At each end of a drone's canister frame one member spans from side to side. It carries a guide plate and keeps the landing legs from spreading.

Positions are from the aircraft's centre line.
- Each end enters a round socket of 31.9 mm bore. The sockets' floors are 283.1 mm out, and each socket is 42 mm deep.
- An upright M4 bolt crosses each socket 9 mm from its floor.
- Two ring clamps for 31.75 mm, each 10 mm wide, sit 170 mm out and hold the plate.

A hard landing pulls the member along its length with about 1 kN. The plate and what is fixed to it weigh about 1 kg. Two canisters may lean on it with 45 N each, and at one end of the frame a lance adds 50 N. Outdoors, wet and sooty. 120 a year.

The sockets and clamps ask for a round 31.75 mm, which is stock 1 1/4 inch tube. That leaves material and wall to choose: 6061-T6 with a 1.2 mm wall, sawn, cross-drilled in a jig and anodised.

The pull hardly loads the tube: 1,000 N / 115 mm² = 9 MPa. Canisters and lance together push with 140 N, half at each clamp, 113 mm from the socket's floor: 70 × 113 / 848 mm³ = 9 MPa. The bolt holes are the place to check. An M4 bolt bears on two walls, so 1,000 / (2 × 4 × 1.2) = 104 MPa, against a yield of 276.

The tube is 566 mm long and reaches both socket floors. Its 4.5 mm holes are 9 mm from the ends, in line with the sockets' bolts, and leave 6.8 mm of metal beyond each hole. It weighs about 0.18 kg.

The model, in OpenSCAD:

```openscad
// Cross tube: z runs along it from the aircraft's centre line, and x is up.

$fn = 96;
eps = 0.1;

CLEAR = 4.5;  // ISO 273, M4
LEG_LEAN = 6;
TRACK = 750;
RAIL_D = 31.75;
RAIL_WALL = 1.2;
RAIL_S = 250;
RAIL_OFFSET = 48;
TEE_FLOOR = 18;
TEE_BOLT = 9;
RAIL_X = TRACK / 2 - RAIL_OFFSET * cos(LEG_LEAN) - RAIL_S * sin(LEG_LEAN);
CROSS_L = 2 * (RAIL_X - TEE_FLOOR);

module tube(d, wall, length) {
    difference() {
        cylinder(d = d, h = length, center = true);
        cylinder(d = d - 2 * wall, h = length + 2 * eps, center = true);
    }
}

module cross_holes(d, hole, z) {
    for (s = [1, -1])
        translate([0, 0, s * z])
            rotate([0, 90, 0])
                cylinder(d = hole, h = d + 2 * eps, center = true);
}

difference() {
    tube(RAIL_D, RAIL_WALL, CROSS_L);
    cross_holes(RAIL_D, CLEAR, CROSS_L / 2 - TEE_BOLT);
}
```
